Please design the inner sheet of the ventilated doors to a substation's transformer room. Each container has two leaves, hinged on opposite sides, and one sheet must suit both.

A leaf is 861 wide and 2,317 high, framed by uprights 80 wide and by rails 150 high at top and bottom. The sheet covers the frame's back completely.

The front skin has two fields of louvres, 640 square, centred 577 above and below the leaf's middle. Each passes air through about 0.11 m² of slots, and the sheet must not throttle it. Behind each field sits an insect screen in a frame 690 square, held by four tapping screws of 4.8. They stand in the middle of each side, 332.5 from the field's centre.

People grip the rim when they swing the open door. The side toward the skin can't be painted once the sheet is on. Outdoor air passes through. 240 a year.

Since its hidden side never gets paint, the sheet is galvanised steel DX51D. It is flat, so a laser cuts outline, openings and holes in one go, and 240 a year need no tool.

It is 1.5 thick, which gives the tapping screws something to bite into and can still be welded to the uprights and rails. The outline equals the leaf, 861 × 2,317.

Both openings are the full 640 square. That is 0.41 m² each, nearly four times the louvres' slots, so the louvres and not this sheet limit the air. Eight pilot holes of 3.8 for the screens lie 12.5 outside the openings' edges. Those at the sides are 98 from the sheet's rim, and so clear the uprights behind.

The sheet is symmetrical both ways, so the same piece fits either leaf.

A laser leaves a sharp edge. The outer rim is therefore broken by 0.3 on both faces, by hand. The edges of the openings are left as cut, because the screens cover them.

The model, in CadQuery:

```python
"""Bay door liner."""

import cadquery as cq


def row(count, pitch):
    return [(i - (count - 1) / 2) * pitch for i in range(count)]


PILOT = 3.8
HEIGHT = 2591  # ISO 668, 20 ft
TIMBER_H = 100
BASE_H = 140
CORNER_H = 118
FLOOR = TIMBER_H + BASE_H
HEAD = TIMBER_H + HEIGHT - CORNER_H  # underside of the top frame
OPENING_H = HEAD - FLOOR
BAY_W = 1750
LINER = 1.5
BEAD_W = 25
DOOR_GAP = 8
SEAM_GAP = 12
LEAF_H = OPENING_H - 2 * DOOR_GAP
LEAF_W = (BAY_W - SEAM_GAP) / 2 - DOOR_GAP
VENT, VENT_Z = 640, 577
EDGE_BREAK = 0.3  # round the rim of a bay leaf's liner, where a hand takes hold of the open door


def bead_screws(wide, high):
    """Where the bead round an opening is screwed on."""
    return [(0, z) for z in row(2, high + BEAD_W)] + [(x, 0) for x in row(2, wide + BEAD_W)]


result = (
    cq.Workplane("XY")
    .box(LEAF_W, LINER, LEAF_H)
    .edges("<Y or >Y")
    .chamfer(EDGE_BREAK)
    .faces("<Y")
    .workplane(origin=(0, 0, 0))
    .pushPoints([(0, -VENT_Z), (0, VENT_Z)])
    .rect(VENT, VENT)
    .cutThruAll()
    .pushPoints([(x, z + middle) for middle in (-VENT_Z, VENT_Z) for x, z in bead_screws(VENT, VENT)])
    .hole(PILOT)
)
```
